A robot's head rolls 90° and tilts 28° each way, and this neck piece joins the two servos that do it. Taking the tilt axis at mid-width as datum, the tilt servo's horn face is 28 mm to the right, the head's bracket ends 27 mm to the left where an M4 pivot with a 0.8 mm washer holds it, and that bracket reaches 15.5 mm back, 24 mm up and 40 mm down; the roll servo's horn comes from behind, its axis through the datum. Both horns are 20 mm across with four tapped M3 holes on a 14 mm circle and bring up to 0.92 N m, three ribbon leads with plugs up to 10.4 x 2.5 mm must pass close to the roll axis and be tied on the right, and 50 pieces a year are wanted.

The tilting bracket fixes the depth of the U. At 28° its back comes 25.5 mm behind the tilt axis at the level of the U's lower edge. The inner face is therefore at 26.5 mm, which leaves 1 mm, and 6 mm of wall puts the roll horn at 32.5 mm. The arms are 56 mm apart, 6 mm thick and 30 mm high.

The right arm and the back have the horns' holes, with 8 mm in the middle for the centre screw. The left arm has a 4.3 mm pivot hole.

A window of 6 x 12 mm in the back, about 16 mm from the roll axis, passes the largest plug. It flares toward the right arm, where a curved tunnel takes a cable tie and leaves 2.6 mm of wall. The window leaves 18 of the back's 30 mm. I estimate 6 MPa there at 0.92 N m, still to be tested.

PLA, printed on edge, has its layers running round the U.

CAD program (FreeCAD, mm):

```python
"""U bracket."""

import FreeCAD as App
import Part
from FreeCAD import Vector

LEFT, RIGHT = 1, -1
M3_CLEAR, M4_CLEAR = 3.3, 4.3
FIT = 0.3  # a side, round a bought part in a printed opening
LEAD_IN = 0.5
HORN_CIRCLE = 14
HORN_ACCESS = 8
TIE_W = 2.5
TIE_T = 0.9
TIE_ROOM = 0.5
NECK_L, YOKE_T, YOKE_H, YOKE_IN, YOKE_TIP = 32.5, 6, 30, 28, 15.5
NECK_WINDOW, NECK_WINDOW_AT, NECK_WINDOW_FLARE = (6, 12), (-15, -5), 5
NECK_TIE_R, NECK_TIE_AT = 3, (-15, 1 - YOKE_IN, -7)


def horn_holes():
    """The four bolt holes of a round horn, and the way to its centre screw."""
    r = HORN_CIRCLE / 2
    holes = [Part.makeCylinder(HORN_ACCESS / 2, YOKE_T)]
    for x, y in ((r, 0), (0, r), (-r, 0), (0, -r)):
        holes.append(Part.makeCylinder(M3_CLEAR / 2, YOKE_T, Vector(x, y, 0)))
    return holes


yoke_out = YOKE_IN + YOKE_T
profile = Part.makePolygon([Vector(x, y, -YOKE_H / 2) for x, y in (
    (-NECK_L, -yoke_out),
    (YOKE_TIP, -yoke_out),
    (YOKE_TIP, -YOKE_IN - LEAD_IN),
    (YOKE_TIP - LEAD_IN, -YOKE_IN),
    (YOKE_T - NECK_L, -YOKE_IN),
    (YOKE_T - NECK_L, YOKE_IN),
    (YOKE_TIP - LEAD_IN, YOKE_IN),
    (YOKE_TIP, YOKE_IN + LEAD_IN),
    (YOKE_TIP, yoke_out),
    (-NECK_L, yoke_out),
    (-NECK_L, -yoke_out),
)])
yoke = Part.Face(profile).extrude(Vector(0, 0, YOKE_H))

for base, direction in (
    (Vector(-NECK_L, 0, 0), Vector(1, 0, 0)),
    (Vector(0, -YOKE_IN, 0), Vector(0, -1, 0)),
):
    place = App.Placement(base, App.Rotation(Vector(0, 0, 1), direction))
    yoke = yoke.cut([hole.transformed(place.toMatrix()) for hole in horn_holes()])
yoke = yoke.cut(Part.makeCylinder(M4_CLEAR / 2, YOKE_T, Vector(0, YOKE_IN, 0), Vector(0, 1, 0)))

inner, outer = (NECK_WINDOW_AT[0] + side * NECK_WINDOW[0] / 2 for side in (LEFT, RIGHT))
window = Part.makePolygon([Vector(x, y, NECK_WINDOW_AT[1] - NECK_WINDOW[1] / 2) for x, y in (
    (-NECK_L, inner),
    (-NECK_L, outer),
    (YOKE_T - NECK_L, outer - NECK_WINDOW_FLARE),
    (YOKE_T - NECK_L, inner),
    (-NECK_L, inner),
)])
yoke = yoke.cut(Part.Face(window).extrude(Vector(0, 0, NECK_WINDOW[1]))).removeSplitter()

# Both mouths of the window
mouths = [
    e for e in yoke.Edges
    if -YOKE_IN + 1 < e.CenterOfMass.y < inner + 1
    and abs(e.CenterOfMass.z) < YOKE_H / 2 - 1
    and e.BoundBox.XLength < 0.01
]
yoke = yoke.makeChamfer(LEAD_IN, mouths)

# The tie runs through a tunnel under the arm's inner face
tie_w = TIE_W + 2 * FIT
tie_base = Vector(*NECK_TIE_AT) - Vector(tie_w / 2, 0, 0)
tunnel = Part.makeCylinder(NECK_TIE_R + TIE_T + TIE_ROOM, tie_w, tie_base, Vector(1, 0, 0))
tunnel = tunnel.cut(Part.makeCylinder(NECK_TIE_R, tie_w, tie_base, Vector(1, 0, 0)))
yoke = yoke.cut(tunnel)

result = yoke.removeSplitter()
Part.show(result)
```
